A hydraulic cylinder slides a pump pipe by pulling and pushing on its rail. The rod's eye is held between two equal plates on the rail; design that plate.

- The rod's eye is 23 mm wide and 46 mm across, on a 20 mm pin whose axis lies 75 mm above the rail's top.
- The rail's top is a 304 flange 54 mm wide: 15 mm of bend, then 39 mm of flat out to the free edge. Both plates must stand on the flat, with the eye between them, its middle 20 mm from the free edge.
- The cylinder pushes with up to 31.4 kN along the rail, shared equally by the pair.
- The pin must come out for service.
- Used in rain and flood water.
- Four per machine, 160 a year.

Each plate takes 15.7 kN, 75 mm above its foot, so the foot decides the shape. It is 84 mm long and 6 mm thick: 15,700 × 75 / (6 × 84² / 6) = 167 MPa. That stays under the roughly 210 MPa proof stress of 304, with a modest margin that rests on the oil pressure being limited.

From the foot the sides taper to a 32 mm radius round the pin, since the bending falls off towards the top. The pin presses on its hole with 15,700 / (20 × 6) = 131 MPa. The hole is 20.2 mm, so the pin slides out by hand.

At 6 mm each, with 24 mm between them, the pair takes 36 mm of the 39 mm flat, which leaves 1 mm at the bend and 2 mm at the free edge. The plate is laser-cut 304, hole included, and is welded to the rail. That strip is too narrow for a full fillet, and the 167 MPa counts on the whole section, so the foot's outer edge is ground to a 45° bevel and welded through the full 6 mm.

CAD program (CadQuery, mm):

```python
"""Rail lug, drawn flat: the pin's axis is at the origin, and the foot stands on the rail's top at y = -75."""

import cadquery as cq

RAIL_W = 10  # height of the rail's middle over the pipe's axis
PIN_PLAY = 0.2
SLIDER_W = 150
RAIL_H = 130
RAIL_TOP = RAIL_W + RAIL_H / 2
LUG_PLATE = 6
LUG_PIN = 20


def make_rail_lug():
    foot = (
        cq.Workplane("XY")
        .polyline([(-42, RAIL_TOP - SLIDER_W), (42, RAIL_TOP - SLIDER_W), (31.7, 4), (-31.7, 4)])
        .close()
        .extrude(LUG_PLATE)
    )
    return (
        cq.Workplane("XY")
        .circle(32)
        .extrude(LUG_PLATE)
        .union(foot)
        .faces(">Z")
        .workplane(origin=(0, 0, 0))
        .hole(LUG_PIN + PIN_PLAY)
    )


result = make_rail_lug()
```
